This plate joins a welding turntable's beam frame to its drive. Datum: the turning axis, at the plate's underside.

- Below: a steel hub of 290 mm, with M10 threads at (±105, ±62) and (±122, 0), 8 mm dowels at (66, -104) and (-66, 104), and a grease port at (-52, 0).
- Also below: a copper current ring, 400 to 480 mm, with four holes for M5 on a 416 mm circle. Sensors need a steel target at (0, 180).
- Above: two 50 mm beams at y = ±122, with M8 threads at x = ±100 and ±226. They are welded, not machined.
- On top: two M8 cable lugs at (±222, 0), which bring 350 A to the ring.

The drive's peak is 1,225 N m. Someone may lean on the table with 1 kN, 0.93 m out. The table must run true. 100 a year.

True running calls for a machined face on the hub, and the beam frame cannot supply one. So the plate is made alone: laser-cut from S235, 500 mm square, and milled on its underside from 25 to 22 mm. The frame is then screwed onto it.

The holes for the beams are 12 mm for M8, with thick washers, because welded beams stray. With the screws centred in them, their places miss everything below. A 23 mm washer at the outer ones clears the copper ring by about 5 mm; at the inner ones it would clear a hub of 290 mm by only about 1 mm. But screw and washer can stray 2.2 mm in these holes, so an inner washer could overlap that hub's edge by about 1 mm and hold the plate off its seat. The hub's designer is therefore asked to turn it to 286 mm, which must be agreed before plate and hub are made, and the plate is drawn for that size: an inner washer then clears the hub by about 3 mm when centred, and by 1 mm at the worst. The hub can spare the rim, for its M10 threads and dowels reach only 127 mm from the axis.

The dowel holes are reamed. Ring, sensor target and lugs get tapped holes, and current flows through the plate from the lugs to the ring. A 20 mm hole reaches the grease port.

Leaning with 1 kN gives 930 N m, or about 23 MPa across the full width. Four 6.6 mm holes near the corners hold the plate on the mill.

The model, in CadQuery:

```python
"""Centre plate."""

import math
import cadquery as cq

PITCH = {5: 0.8, 10: 1.5}
TAP_DRILL = {5: 4.2, 10: 8.5}
CLEARANCE = {6: 6.6, 10: 11}
DRILL_POINT = 140

WAIST_VENT = 52  # the grease rises through the reducer to this radius
CENTRE_HOLES = (200, 200)
BEAM_Y = (-366, -122, 122, 366)
CENTRE_PLATE = (500, 22)
SEAT_BOLTS, SEAT_HOLE = [(x, y) for x in (-226, -100, 100, 226) for y in BEAM_Y[1:3]], 12  # centre plate to inner beams
HUB_BOLTS = [(x, y) for x in (-105, 105) for y in (-62, 62)] + [(x, 0) for x in (-122, 122)]
HUB_DOWELS, HUB_PORT = [(s * 66, -s * 104) for s in (1, -1)], (-WAIST_VENT, 0)
SLIP_RING = (400, 480, 4)
SLIP_RING_BOLTS = [
    (416 / 2 * math.cos(math.radians(a)), 416 / 2 * math.sin(math.radians(a))) for a in (45, 135, 225, 315)
]
FLAG = [(0, 180)]
RETURN_BOLTS = [(x, 0) for x in (-222, 222)]


def tapped(part, points, m, length, grip):
    """The blind tapped holes of a screw pattern, entered from the underside."""
    pitch, d = PITCH[m], TAP_DRILL[m]
    thread = math.ceil(length - grip + 1.5 * pitch)
    depth = thread + math.ceil(2 * pitch)
    tip = d / 2 / math.tan(math.radians(DRILL_POINT / 2))
    hole = (
        cq.Workplane("XZ")
        .polyline([(0, 0), (m / 2, 0), (m / 2, thread), (d / 2, thread), (d / 2, depth), (0, depth + tip)])
        .close()
        .revolve(360, (0, 0), (0, 1))
    )
    for x, y in points:
        part = part.cut(hole.translate((x, y, 0)))
    return part


def make_centre_plate():
    size, thick = CENTRE_PLATE
    part = (
        cq.Workplane("XY")
        .box(size, size, thick, centered=(True, True, False))
        .edges("|Z")
        .fillet(60)
        .faces(">Z")
        .workplane(origin=(0, 0, thick))
        .hole(60)
        # They hold a large plate down on the mill.
        .pushPoints([(i * CENTRE_HOLES[0], j * CENTRE_HOLES[1]) for i in (-1, 1) for j in (-1, 1)])
        .hole(CLEARANCE[6])
        .pushPoints(HUB_BOLTS)
        .hole(CLEARANCE[10])
        .pushPoints(HUB_DOWELS)
        .hole(8)
        .pushPoints(SEAT_BOLTS)
        .hole(SEAT_HOLE)
        .pushPoints([HUB_PORT])
        .hole(20)
        .pushPoints(RETURN_BOLTS)
        .hole(8)
    )
    part = tapped(part, SLIP_RING_BOLTS, 5, 12, SLIP_RING[2])
    return tapped(part, FLAG, 10, 12, 0)


result = make_centre_plate()
```
